- Carries the drive sprocket of a tracked carrier and brings the gearbox's torque to it. Distances run outward from the hull's outer face.
- Gearbox: hollow hexagon, 32.1 mm across flats, from -46 to -9 mm.
- Two taper roller bearings, bore 40 mm. Their cones' back faces lie at 4.25 and 61.75 mm, and their play must be adjustable from the gearbox side with an M40 x 1.5 lock nut, 9 mm wide.
- Lip seal for a 60 mm shaft, from 67 to 75 mm.
- Sprocket: 20 mm thick, inner face at 95 mm, bore 50 mm, eight M10 screws on a 72 mm circle.
- Torque 255 Nm rated and 855 Nm peak, at up to 69 rpm. Radial load up to 10 kN at 105 mm.
- Mud and water outside the seal.
- 120 a year.

The sprocket overhangs its bearings and the torque reverses, so I make shaft and flange in one piece from heat-treated 42CrMo4 bar. It is turned, and the hexagon is milled afterwards. The hexagon is the weakest section in torsion: 855 Nm over about 6.2 cm³ gives 139 MPa, which this steel bears easily. At the outer bearing, 10 kN on a 43 mm lever puts about 69 MPa into the 40 mm diameter. The shaft steps up there, and a sharp corner would multiply that stress and invite a fatigue crack. So the corner has a radius of 1 mm, which clears the cone's own 1.5 mm; the stress in it is about 170 MPa, which this steel bears.

The bearing seat is ground to 40.02 mm, because cones on a shaft that turns under its load must be pressed. A 3 mm relief parts it from the M40 thread. Beyond the outer cone the shaft steps up to 60 mm, which gives the cone its shoulder and the seal its track. Merely turned, the track would leak, and mud would soon wear a groove into it, so from 66 to 77 mm it is induction-hardened to 55 HRC and plunge-ground to Ra 0.2 to 0.8 µm. The flange is 92 mm across and 14 mm thick, tapped right through for the M10 screws. A 12 mm spigot centres the sprocket, so the screws only clamp. The torque passes by friction under them: 855 Nm at 36 mm takes 23.8 kN, and eight screws of grade 12.9, tightened to about 50 kN each, hold 48 kN at a friction of 0.12. Grade 8.8 would leave too little in hand, and the two faces must be free of paint and oil.

The part in FreeCAD (millimetres):

```python
"""Sprocket shaft."""

import math
import FreeCAD as App
import Part
from FreeCAD import Vector

TRACK_Y = 385
SPROCKET_PCD = 72
SPROCKET_PILOT = 50
CONE_FIT = 0.02
DISC_T = 20
HULL_Y = 272
HULL_SIDE_T = 8
HULL_OUT = HULL_Y + HULL_SIDE_T
TAPER_30208 = (40, 80, 19.75, 16)
AXLE_SEATS, AXLE_SEAL = (24, 42), (60, 80, 8)
SHAFT_FLANGE_D, SHAFT_FLANGE_T, SHAFT_HEX, SHAFT_END = 92, 14, 32, -44
SPROCKET_AT = TRACK_Y - DISC_T / 2 - HULL_OUT


def half_section(*corners):
    """The (radius, z) outline of a round piece; a corner (r, z, c) is chamfered."""
    points = []
    for before, corner, after in zip([corners[-1], *corners], corners, [*corners[1:], corners[0]]):
        here = Vector(corner[0], 0, corner[1])
        if len(corner) == 3:
            for other in (before, after):
                points.append(here + (Vector(other[0], 0, other[1]) - here).normalize() * corner[2])
        else:
            points.append(here)
    return Part.Face(Part.makePolygon(points + [points[0]]))


def circle_of(d, count, start=0):
    return [(d / 2 * math.cos(math.radians(start + 360 * k / count)), d / 2 * math.sin(math.radians(start + 360 * k / count))) for k in range(count)]


def drill(shape, z, points, d, depth):
    """Holes down into the face at height z."""
    return shape.cut([Part.makeCylinder(d / 2, depth, Vector(x, y, z - depth)) for x, y in points])


CONE_IN, CONE_OUT = AXLE_SEATS[0] - TAPER_30208[2], AXLE_SEATS[1] + TAPER_30208[2]
SHAFT_HEX_END, THREAD_RELIEF = -HULL_SIDE_T, 3
SHOULDER_R = 1  # against fatigue; clears the outer cone's own 1.5

r, seat, back = TAPER_30208[0] / 2, (TAPER_30208[0] + CONE_FIT) / 2, SPROCKET_AT - SHAFT_FLANGE_T
profile = half_section((0, SHAFT_END), (18, SHAFT_END, 1), (18, SHAFT_HEX_END), (r, SHAFT_HEX_END, 1), (r, CONE_IN), (r - 1.2, CONE_IN), (r - 1.2, CONE_IN + THREAD_RELIEF),
                       (seat, CONE_IN + THREAD_RELIEF, 0.5), (seat, CONE_OUT), (AXLE_SEAL[0] / 2, CONE_OUT, 2),
                       (AXLE_SEAL[0] / 2, back), (SHAFT_FLANGE_D / 2, back, 1), (SHAFT_FLANGE_D / 2, SPROCKET_AT), (SPROCKET_PILOT / 2 - 0.02, SPROCKET_AT),
                       (SPROCKET_PILOT / 2 - 0.02, SPROCKET_AT + 12, 1), (0, SPROCKET_AT + 12))
# the seam lies in the middle of a hexagon flat, where it is cut away
profile.rotate(Vector(0, 0, 0), Vector(0, 0, 1), 30)
shaft = profile.revolve(Vector(0, 0, 0), Vector(0, 0, 1), 360)

shoulder = [e for e in shaft.Edges
            if isinstance(e.Curve, Part.Circle)
            and abs(e.Curve.Radius - seat) < 1e-4
            and abs(e.Curve.Center.z - CONE_OUT) < 1e-4]
shaft = shaft.makeFillet(SHOULDER_R, shoulder)

hex_length = SHAFT_HEX_END - SHAFT_END
hex_corners = [Vector(x, y, SHAFT_END) for x, y in circle_of(SHAFT_HEX / math.cos(math.radians(30)), 6)]
hexagon = Part.Face(Part.makePolygon(hex_corners + [hex_corners[0]])).extrude(Vector(0, 0, hex_length))
shaft = shaft.cut(Part.makeCylinder(r, hex_length, Vector(0, 0, SHAFT_END)).cut(hexagon))

shaft = drill(shaft, SPROCKET_AT, circle_of(SPROCKET_PCD, 8), 10, SHAFT_FLANGE_T)

result = shaft
Part.show(result)
```
